A trolley's towing eye hangs from its cross bar, a 60 × 20 mm steel flat that may not be drilled. This part lies under the bar and joins it to the eye's stand. Take x toward the eye from the stand's rear face. The stand's top is 85 mm long and 130 mm wide, flat from x = 10 to 75, and is welded on from below. The bar runs across, centred at x = −39. Four headed posts with 25 mm necks and M8 screws hold its edges, at x = −82 and 4, 85 mm to each side. The eye pulls with 1,400 N, 57 mm below this part's underside; a hard push home may strike with an estimated 4.6 kN. 100 a year.

Two arms reach back under the bar and a web joins them over the stand, so the part is a flat U. It is laser-cut from 10 mm S235, which welds well and is thick enough for M8 threads, so no nuts are needed below.

The web runs from x = 15 to 67. That stays on the stand's flat top and leaves room for weld beads. The arms are 40 mm wide, for 25 mm necks, and all corners are rounded to 10 mm.

The weakest section crosses both arms at the front threads, with 32 mm left in each. The pull acts 62 mm below the plate's middle: 87 Nm on 1,067 mm³, or 81 MPa.

The 4.6 kN blow would give 267 MPa, above the 235 MPa yield, so the surface there can take a set. I accept that for a rare blow and ask for a slow push home.

The part in CadQuery (millimetres):

```python
"""Coupling fork. It is clamped under the trolley's cross bar, which carries the whole coupling."""

import cadquery as cq

SIDES = (1, -1)  # left, right
COUPLING_T = 10
STAND = (85, 130, 52)
FORK_Y = 85
FORK_ARM = 40
POST_X = (-82, 4)

CLAMP_POSTS = [(x, s * FORK_Y) for x in POST_X for s in SIDES]

inner, outer, end = FORK_ARM / 2 - FORK_Y, -FORK_ARM / 2 - FORK_Y, POST_X[0] - FORK_ARM / 2
half = [(15, inner), (end, inner), (end, outer), (30, outer), (STAND[0] - 18, -FORK_Y + 30)]

result = (
    cq.Workplane("XY")
    .polyline(half + [(x, -y) for x, y in reversed(half)])
    .close()
    .extrude(COUPLING_T)
    .edges("|Z")
    .fillet(10)
    .faces(">Z")
    .workplane(origin=(0, 0, 0))
    .pushPoints(CLAMP_POSTS)
    .hole(8)
)
```
